On a scanner's back, a sprung arm presses a counting wheel onto the tyre. The operator tips the arm with one finger to move the scanner without counting. This is the piece that the finger pushes.

- It sits on the arm's flat top, 24.8 mm wide and 5.5 deep. Two M2 screws come up through that face, 10 mm apart and 3.3 mm behind its front edge, and stand 3 mm proud.
- The arm's pivot lies 8.3 mm below the face and 5.3 mm behind the screws. The arm tips back by 7°.
- A fixed block stands behind, 4.3 mm from the screws at the height of the face, and leans away. The bar must not touch it.
- At full lift the spring resists with 45 N mm about the pivot.
- The encoder's case stands close in front, so the finger comes from above.
- It must be found at a glance, and stand wet hands.
- 150 a year.

A finger from above catches the upper front edge, so height decides the effort. The bar is 5.7 mm high, which puts its top 14 mm above the pivot: at full lift the finger needs little more than 45 / 14 = 3.2 N.

It is 24 mm long, nearly the arm's width, so the finger needn't aim. The upper front edge and the four upright corners are rounded to 2 mm, where the finger rolls over them. The back stays flat and reaches 3 mm behind the screws, which clears the block when the arm is tipped.

The two M2 threads are blind and open downward. They are drilled 4.3 mm deep for 3 mm of screw, so the top stays closed and smooth.

A plain block like this is milled from 6061. Orange anodising makes it stand out and doesn't chip like paint.

The part in build123d (millimetres):

```python
"""Lift bar. Measured from the tyre's axle, at the middle of the arm's width: X forward, Z up. The arm's flat top is at Z 24.3, the screws at X -45.7."""

from build123d import *

Z = Vector(0, 0, 1)
BAR_L, BAR, BAR_ROUND = 24, [(-48.7, 24.3), (-43, 24.3), (-43, 30), (-48.7, 30)], 2
BAR_SCREWS, BAR_SCREW_X, BAR_SCREW_SEAT = (-5, 5), -45.7, 17.3
THREADS = {1.6: (0.35, 1.25, 1.8), 2: (0.4, 1.6, 2.2), 3: (0.5, 2.5, 3.4), 5: (0.8, 4.2, 5.5)}


def outline(points, round_by=0):
    with BuildSketch() as sketch:
        with BuildLine():
            Polyline(*points, close=True)
        make_face()
        if round_by:
            fillet(sketch.vertices(), round_by)
    return sketch.sketch


def hole(start, along, d, depth, **more):
    """A drilled hole; more: tap, tap_depth, pitch, countersink, ream."""
    return {"at": Vector(start), "along": Vector(along).normalized(), "d": d, "depth": depth, **more}


def tapped(start, along, size, reach):
    """A tapped hole for a screw that goes in by reach."""
    pitch, core, _ = THREADS[size]
    return hole(start, along, core, round(reach + 3.2 * pitch, 1), tap=size, tap_depth=round(reach + 1.6 * pitch, 1))


def drill(holes):
    cutters = []
    for h in holes:
        r, depth = h.get("ream", h["d"]) / 2, h["depth"]
        if "tap" in h:
            wall = [(r, h["tap_depth"]), (h["tap"] / 2, h["tap_depth"]), (h["tap"] / 2, -0.5)]
        elif "countersink" in h:
            wall = [(r, h["countersink"] / 2 - r), (h["countersink"] / 2 + 0.5, -0.5)]
        else:
            wall = [(r, -0.5)]
        shape = Solid.revolve((Plane.XZ * outline([(0, -0.5), (0, depth + 0.6 * r), (r, depth), *wall])).face(), 360, Axis.Z)
        cutters.append(Plane(h["at"], z_dir=h["along"]) * shape)
    add(cutters, mode=Mode.SUBTRACT)


BAR_UNDER = BAR[0][1]
BAR_HOLES = [tapped((BAR_SCREW_X, y, BAR_UNDER), Z, 2, 10 - BAR_UNDER + BAR_SCREW_SEAT) for y in BAR_SCREWS]
holes = True

with BuildPart() as bar:
    with BuildSketch(Plane.XZ) as sketch:
        add(outline(BAR))
        fillet(sketch.vertices().sort_by_distance(BAR[2])[0], BAR_ROUND)
    extrude(amount=BAR_L / 2, both=True)
    plan = [(x, side * BAR_L / 2) for x, side in ((BAR[0][0], -1), (BAR[1][0], -1), (BAR[1][0], 1), (BAR[0][0], 1))]
    extrude(outline(plan, BAR_ROUND), BAR[2][1] + 1, dir=Z, mode=Mode.INTERSECT)
    if holes:
        drill(BAR_HOLES)

result = bar.part
```
